The bar that levels a rover's body see-saws on a stud below the frame, and this part carries the stud. Take the stud's axis as datum. A cross rail above has a rear face from 108 to 140 mm up, flat as far as 136 mm and rounded above that, with M3 bolt holes 29.7 mm to either side and 129.7 mm up; a floor panel lies on the rail's top. The stud stands forward from this part's front face, has a foot 11 mm across and is held by an M3 screw from behind. The bar runs 19 mm ahead of that face and loads the stud with up to 70 N up or down, and 15 N sideways from friction. Two are needed a year, for dry and dusty ground.

The load acts ahead of the part, so it bends it out of its plane: 70 N x 21 mm to the plate's middle = 1,470 N mm. That settles the thickness. An 18 mm wide neck in 4 mm plate has a modulus of 48 mm³ and sees 31 MPa; its lower end turns by about 1°. In 2 mm sheet the stress would be four times as high and the turn about 8°, and the bar would sit askew on its stud.

A flat plate is enough, laser-cut from 5052-H32 and tumbled. The neck leaves 3.5 mm on each side of the stud's foot. Above 78 mm it flares to 76 mm wide, to reach the two rail bolts. These are 59 mm apart, so the sideways 15 N is easily held. The top edge ends at 138 mm, 2 mm under the floor panel. Corners are rounded to 5 mm.

The part in build123d (millimetres):

```python
"""Cross bar hanger."""

import math
from build123d import *

SHEET = 2
CHANNEL = 32
BOLT_HOLE = 3.7
RING = 16
HALF = CHANNEL / 2
RING_STEP = RING / 2 * math.cos(math.radians(45))  # a ring hole's offset, along and across
LOWER_Z = 308
DIFF_Z = 186


def drilled(spots, d=BOLT_HOLE):
    with BuildSketch() as holes:
        with Locations(*spots):
            Circle(d / 2)
    return holes.sketch


def ring_hole(centre, along, across, angle=0):
    """One hole of the ring about centre, on a member that rises at angle; along and across are 1 or -1."""
    return Vector(*centre) + Vector(along * RING_STEP, across * RING_STEP).rotate(Axis.Z, angle)


DIFF_HANGER_T = 4
DIFF_HANGER_BOLTS = [ring_hole((side * 24, LOWER_Z + SHEET - DIFF_Z), side, 1) for side in (-1, 1)]

top = LOWER_Z + HALF - DIFF_Z
with BuildPart() as plate:
    with BuildSketch() as outline:
        Polygon((-9, -9), (9, -9), (9, top - 60), (38, top - 24), (38, top), (-38, top), (-38, top - 24), (-9, top - 60), align=None)
        fillet(outline.vertices(), 5)
        add(drilled([(0, 0), *DIFF_HANGER_BOLTS]), mode=Mode.SUBTRACT)
    extrude(amount=DIFF_HANGER_T)

result = plate.part
```
